This piece forms the root of a prosthetic finger's outer segment and joins it to the linkage that bends it. With the middle joint as origin, x to the fingertip and z to the pad (mm), a 2.45 pivot passes through two links, whose inner faces are 4.1 from the middle, and through a coil spring 7 in diameter and 5.3 long; one spring leg, 3.4 long, rises at 50° toward the tip and has to be supported. A second 2.45 pin at x 3.9, z 4.5 joins a lever whose two cheeks stand 3.0 apart. The cast aluminium outer segment starts at x 7.5, has room inside for a root up to x 16, and is pinned by a 2 mm dowel at x 11.5, z 3.6. A load of 50 N may act on the pad at x 41, with the finger stretched or folded.

At the start of the outer segment the load bends the root with 50 × 33.5 = 1,675 N mm, and there is little room beside spring and lever. I give the root a tang 2.6 mm wide and 4.8 mm high, which sees 168 MPa. That is about where cast aluminium yields, so the fork is hardened 420 steel and only the segment stays aluminium.

The tang reaches x 14.5 and is bonded into its socket, with the dowel as a second hold. Two ears, 1.1 mm thick, stand 5.6 mm apart: the spring fits between them, and the links run outside with 0.2 mm of play. In the fist I estimate 350 MPa at their roots. A 2.6 mm tongue carries the lever's pin, and a ramp between the ears supports the spring's leg.

Ears, tongue, ramp and tang in one small piece suit investment casting, with a slide in the wax die between the ears. The eyes are reamed before hardening.

The model, in CadQuery:

```python
"""Tip fork. The hardened root of an outer segment; its origin is the middle joint. In the fist, 50 N on the pad put 460 N across the ears: 350 MPa at their roots."""

import math
import cadquery as cq

RUN = 2.06
PIVOT = 2.5
PLAY = 0.1
LEAD_IN = 0.2
CURL = (3.9, 4.5)
BIG_EYE_R = 2.2
TONGUE = 1.3
CHEEK = 2.7
EAR = 3.9
CURL_GRIP = CHEEK + PLAY
TIP_ROWS = ([(4, 6.4, -3.9, 7.9), (12, 6.1, -2.3, 9.2), (19, 5.7, 0.5, 10.8), (28, 5, 5.7, 14.5)], (34, 12))
TIP_BASE = 5
PAD_BAND = 7.5
TANG_END = 14.5
TANG_Z = (1.2, 6)
TANG_PIN = (11.5, 3.6)
SPRING_DEPTH = 1
SPRING_R = 3
SPRING_LEG = 3.4
SPRING_SLOPE = 50
PAD_WALL = 1


def sin(angle):
    return math.sin(math.radians(angle))


def cos(angle):
    return math.cos(math.radians(angle))


def bar(a, b, offset=0):
    """Two circles (x, z, radius), joined by their tangents."""
    heading = math.degrees(math.atan2(b[1] - a[1], b[0] - a[0]))
    spread = math.degrees(math.acos((a[2] - b[2]) / math.dist(a[:2], b[:2])))

    def rim(eye, angle):
        return eye[0] + eye[2] * cos(heading + angle), eye[1] + eye[2] * sin(heading + angle)

    return (
        cq.Workplane("XZ")
        .workplane(offset=offset)
        .moveTo(*rim(a, spread))
        .threePointArc(rim(a, 180), rim(a, -spread))
        .lineTo(*rim(b, -spread))
        .threePointArc(rim(b, 0), rim(b, spread))
        .close()
    )


def section(row, count):
    """Two half ovals that meet at the widest line."""
    x, y0, y1, z0, z1, above, below, mid = row
    y, half, edges = (y0 + y1) / 2, (y1 - y0) / 2, []
    for high, power in ((z1 - mid, above), (z0 - mid, below)):
        turns = [k * 180 / 400 for k in range(401)]
        rise = [sin(t) ** (2 / power) if 0 < t < 180 else 0 for t in turns]
        fine = [(y + half * math.copysign(abs(cos(t)) ** (2 / power), cos(t)), mid + high * r) for t, r in zip(turns, rise)]
        run = [0]
        for a, b in zip(fine, fine[1:]):
            run.append(run[-1] + math.dist(a, b))
        points = []
        for k in range(1, count):
            s = run[-1] * k / count
            i = sum(r <= s for r in run) - 1
            part = (s - run[i]) / (run[i + 1] - run[i])
            py, pz = (a + (b - a) * part for a, b in zip(fine[i], fine[i + 1]))
            points.append(cq.Vector(x, py, pz))
        ways = [cq.Vector(0, 0, way * high).normalized() * (run[-1] / count) for way in (1, -1)]
        edges.append(
            cq.Edge.makeSpline(
                [cq.Vector(x, y1, mid), *points, cq.Vector(x, y0, mid)],
                tangents=ways,
                parameters=list(range(count + 1)),
                scale=False,
            )
        )
    return cq.Wire.assembleEdges(edges)


def even(rows, count):
    """Rows at even steps, on curves that pass through the given ones and never overshoot them."""
    steps = [math.hypot(b[0] - a[0], max(abs(v - u) for u, v in zip(a[1:5], b[1:5]))) for a, b in zip(rows, rows[1:])]
    rates = [[(v - u) / h for u, v in zip(a, b)] for a, b, h in zip(rows, rows[1:], steps)]
    slopes = [rates[0], *([2 * p * q / (p + q) if p * q > 0 else 0 for p, q in zip(a, b)] for a, b in zip(rates, rates[1:])), rates[-1]]
    out = []
    for i in range(count):
        s, k = i * sum(steps) / (count - 1), 0
        while k < len(steps) - 1 and s > steps[k]:
            s, k = s - steps[k], k + 1
        t, h = s / steps[k], steps[k]
        out.append([(1 + 2 * t) * (1 - t) ** 2 * a + t * (1 - t) ** 2 * h * p + t * t * (3 - 2 * t) * b + t * t * (t - 1) * h * q
                    for a, b, p, q in zip(rows[k], rows[k + 1], slopes[k], slopes[k + 1])])
    return out


def sculpt(rows, stations=16, count=8):
    return cq.Workplane(obj=cq.Solid.makeLoft([section(row, count) for row in even(rows, stations)]))


def digit_rows(rows, tip, fullness=2.3, widest=0.5):
    """Full rows from (x, half width, back, front), closed by a dome at the tip."""
    x, half, z0, z1 = rows[-1]
    for f in (0.93, 0.8, 0.62, 0.42, 0.25, 0.12):
        ahead = math.sqrt(1 - f * f)
        centre = (z0 + z1) / 2 * (1 - ahead) + tip[1] * ahead
        rows = [*rows, (x + (tip[0] - x) * ahead, half * f, centre - (z1 - z0) / 2 * f, centre + (z1 - z0) / 2 * f)]
    return [(r[0], -r[1], r[1], r[2], r[3], fullness, fullness, r[2] + widest * (r[3] - r[2])) for r in rows]


def tip_body(wall):
    """What lies so far under the sides of an outer segment's pad; the pad's face is thicker."""
    rows, (x, z) = TIP_ROWS
    rows = [(r[0] - wall / 2, r[1] - wall, r[2] + wall, r[3] - 1.5 * wall) for r in rows]
    return sculpt(digit_rows(rows, (x - 1.6 * wall, z - 0.7 * wall), widest=0.42), stations=26)


def tip_mouth():
    """Cuts the base square, and slants it on the palm side."""
    return (
        cq.Workplane("XZ")
        .polyline([(-3, -8), (TIP_BASE, -8), (TIP_BASE, 1.7), (TIP_BASE + 7, 12), (-3, 12)])
        .close()
        .extrude(10, both=True)
        .edges(cq.selectors.NearestToPointSelector((TIP_BASE, 0, 1.7)))
        .fillet(3)
    )


def spring_seat():
    """The ramp between the ears, on which the spring's leg lies"""
    c, s = cos(SPRING_SLOPE), sin(SPRING_SLOPE)
    r = SPRING_R + SPRING_DEPTH / 2
    start, end = ((r * s + leg * c, leg * s - r * c) for leg in (SPRING_LEG - 1.8, SPRING_LEG + 1))
    return cq.Workplane("XZ").polyline([start, end, (end[0], -1.8), (start[0], -1.8)]).close()


mouth = tip_mouth()
root = (
    cq.Workplane("XY")
    .box(PAD_BAND, 20, 10 + CURL[1], centered=(False, True, False))
    .translate((0, 0, -10))
    .cut(mouth)
)
ear = (
    bar((0, 0, BIG_EYE_R), (TIP_BASE + 1, 0.4, BIG_EYE_R), offset=CURL_GRIP)
    .extrude(EAR - CURL_GRIP)
    .intersect(mouth)
)
tang = (
    cq.Workplane("XZ")
    .polyline([(CURL[0], -1.5), (PAD_BAND - 1, TANG_Z[0]), (TANG_END, TANG_Z[0]), (TANG_END, TANG_Z[1]), (CURL[0], TANG_Z[1])])
    .close()
    .extrude(TONGUE, both=True)
)

fork = (
    tip_body(PAD_WALL)
    .intersect(root)
    .union(ear)
    .union(ear.mirror("XZ"))
    .union(spring_seat().extrude(CURL_GRIP, both=True))
    .union(bar((*CURL, BIG_EYE_R), (PAD_BAND - 2, CURL[1], 1.9)).extrude(TONGUE, both=True))
    .union(tang)
)

# reamed eyes along y, with a lead-in on the side that the pin comes from
for (x, z), half, d in (((0, 0), EAR, PIVOT), (CURL, TONGUE, PIVOT), (TANG_PIN, TONGUE, RUN)):
    fork = fork.copyWorkplane(cq.Workplane("ZX", origin=(x, half, z))).cskHole(d, round(d + 2 * LEAD_IN, 1), 90, depth=2 * half + 0.2)

result = fork
```
